The aiming head of a ball launcher turns on top of a column, and balls up to 40.6 mm pass up through its pivot. This part closes the column and forms the fixed side of that pivot. Datum T: the column's top on its axis.

- The column's rim is 125 mm across inside and 132 mm outside. It takes 2.9 mm screws at 58 mm radius, at 45, 125, 225 and 315°.
- A ball duct, 48 mm outside, ends at T and needs guiding.
- A fixed gear sits at 9 mm, with a 55 mm bore and 2.9 mm screws at x, y (-31, -13), (-33, 14) and (33, ±14) mm.
- Two bearings, 50 x 65 x 7 mm, stand at 18 to 25 and 42 to 49 mm. A circlip DIN 471 50 x 2 keeps them.
- Guide the balls up to 94 mm. A tilting funnel surrounds the tip, which may be 45.5 mm across at most.
- The head loads the pivot with up to 6 N m.
- Make 4,000 a year.

A 50 mm bearing bore and a 40.6 mm ball leave little wall between them, so the spindle is made in stiff glass-filled nylon, in one piece with its flange.

The bore tapers from 43.8 mm at the foot to 42 mm at the tip; that is both mould draft and ball guide. A wall of 3.3 to 3.6 mm remains under the bearings and 2.1 mm under the circlip's groove. At the lower seat, 6 N m gives only about 1 MPa, so accuracy counts more than strength. The moulding is therefore turned at the seat, to 50.02 mm, and at the groove.

Eight ribs round the root end at 18 mm. They form the shoulder for the lower bearing, and their outer edges centre the gear with about 0.2 mm of play a side. Four bosses take the gear's screws.

Under the flange, a collar 8 mm deep guides the duct. Above the bearings the outside tapers to 45 mm, so that the funnel can tilt round the tip.

CAD program (CadQuery, mm):

```python
"""Column cap. Closes the column, and carries the pan gear and the hollow pan spindle."""

import math
import cadquery as cq

WALL = 2.5  # mouldings
DRAFT = 1
BORE_R = 21.5
DUCT_WALL = 2.5
PILOT = {2.2: 1.7, 2.9: 2.3, 3.5: 2.8}  # thread-forming screws: cored hole
CLEAR = {2.2: 2.5, 2.9: 3.2, 3: 3.4, 3.5: 3.9, 4: 4.5}
BOSS = {2.2: 5, 2.9: 6.2, 3.5: 7.2}
FLARE_R = 66
COLUMN_TOP = 354
CAP_SCREW_R, CAP_SCREW_ANGLES = 58, (45, 125, 225, 315)  # one is out of step, so that the cap fits one way only
RING_BORE = 50
RING_W = 7
CLIP_GROOVE_D = 47
CLIP_GROOVE_W = 2.15
SPINDLE_D, SPINDLE_ROOT_R, NECK_END, NECK_LEAD = 50.02, 25.6, 4.8, 0.6  # the turned seat, the tube behind it, and what stands past the bearings
GEAR_BORE_R = 27.5
GEAR_SCREWS = [(-31, -13), (-33, 14), (33, -14), (33, 14)]  # one is out of step, so that a gear fits one way only
PAN_GEAR_Z, PAN_BEARINGS_Z = 363, (372, 396)
SPINDLE_TOP, SPINDLE_NOSE = 448, 13  # the spindle guides the balls up to here; its tapered nose stands in the tilting funnel


def lean(length, angle=DRAFT):
    return length * math.tan(math.radians(angle))


def polar(r, angle):
    return r * math.cos(math.radians(angle)), r * math.sin(math.radians(angle))


def peg(top, d, length, draft):
    """A round body, d across at its top, that narrows downwards by the draft."""
    return cq.Workplane(obj=cq.Solid.makeCone(d / 2, d / 2 - lean(length, draft), length, cq.Vector(*top), cq.Vector(0, 0, -1)))


def boss(top, length, screw):
    """A screw boss from its free end down to its root."""
    return peg(top, BOSS[screw], length, -0.6)


def pilot(top, depth, screw):
    return peg(top, PILOT[screw], depth, 0.55)


def turned(points):
    """The outline (r, z) revolved about Z."""
    return cq.Workplane("XZ").polyline(points).close().revolve(360, (0, 0, 0), (0, 1, 0))


def rib(start, end, angle, height, root=1.6, draft=0.6):
    """A radial rib whose root runs from start to end."""
    e = lean(height, draft)
    return (
        cq.Workplane("XY", origin=((start + end) / 2, 0, 1))
        .rect(end - start, root)
        .workplane(offset=height)
        .rect(end - start - 2 * e, root - 2 * e)
        .loft(ruled=True)
        .rotate((0, 0, 0), (0, 0, 1), angle)
    )


CAP_SCREWS = [polar(CAP_SCREW_R, a) for a in CAP_SCREW_ANGLES]


def bearing_neck(first, last):
    """The outside of a spindle that takes two bearings 6810 against a shoulder at first, and a circlip DIN 471 50 x 2 at last."""
    way, r, groove = math.copysign(1, last - first), SPINDLE_D / 2, CLIP_GROOVE_D / 2
    steps = [(r, 0), (groove, 0), (groove, CLIP_GROOVE_W), (r, CLIP_GROOVE_W), (r, NECK_END - NECK_LEAD), (r - NECK_LEAD, NECK_END)]
    return [(SPINDLE_ROOT_R, first), (r, first), *[(radius, last + way * past) for radius, past in steps]]


seat, clip, top = PAN_BEARINGS_Z[0] - COLUMN_TOP, PAN_BEARINGS_Z[1] + RING_W - COLUMN_TOP, SPINDLE_TOP - COLUMN_TOP
socket, gear = BORE_R + DUCT_WALL + 0.15, PAN_GEAR_Z - COLUMN_TOP

cap = turned([
    (BORE_R + 0.4, 0),
    (socket, 0),
    (socket + 0.2, -7),
    (socket + 0.8, -8),
    (socket + 2.4, -8),
    (socket + 2.7, 0),
    (FLARE_R - 1, 0),
    (FLARE_R - 1 - lean(WALL), WALL),
    (SPINDLE_ROOT_R + 0.2, WALL),
    *bearing_neck(seat, clip),
    (RING_BORE / 2 - 1.1, top - SPINDLE_NOSE),
    (BORE_R + 1, top),
    (BORE_R - 0.5, top),
])
for k in range(8):
    a = 45 * k
    cap = cap.union(rib(RING_BORE / 2 - 1, GEAR_BORE_R - 0.1, a, seat - 1, 2.2))
    cap = cap.union(rib(RING_BORE / 2 - 1, FLARE_R - 14, a, gear - 1.5, 2))
for x, y in GEAR_SCREWS:
    cap = cap.union(boss((x, y, gear), gear - 1, 2.9))
    cap = cap.cut(pilot((x, y, gear), gear - 1.2, 2.9))
cap = cap.cut(cq.Workplane("XY").pushPoints(CAP_SCREWS).circle(CLEAR[2.9] / 2).extrude(WALL))

result = cap
```
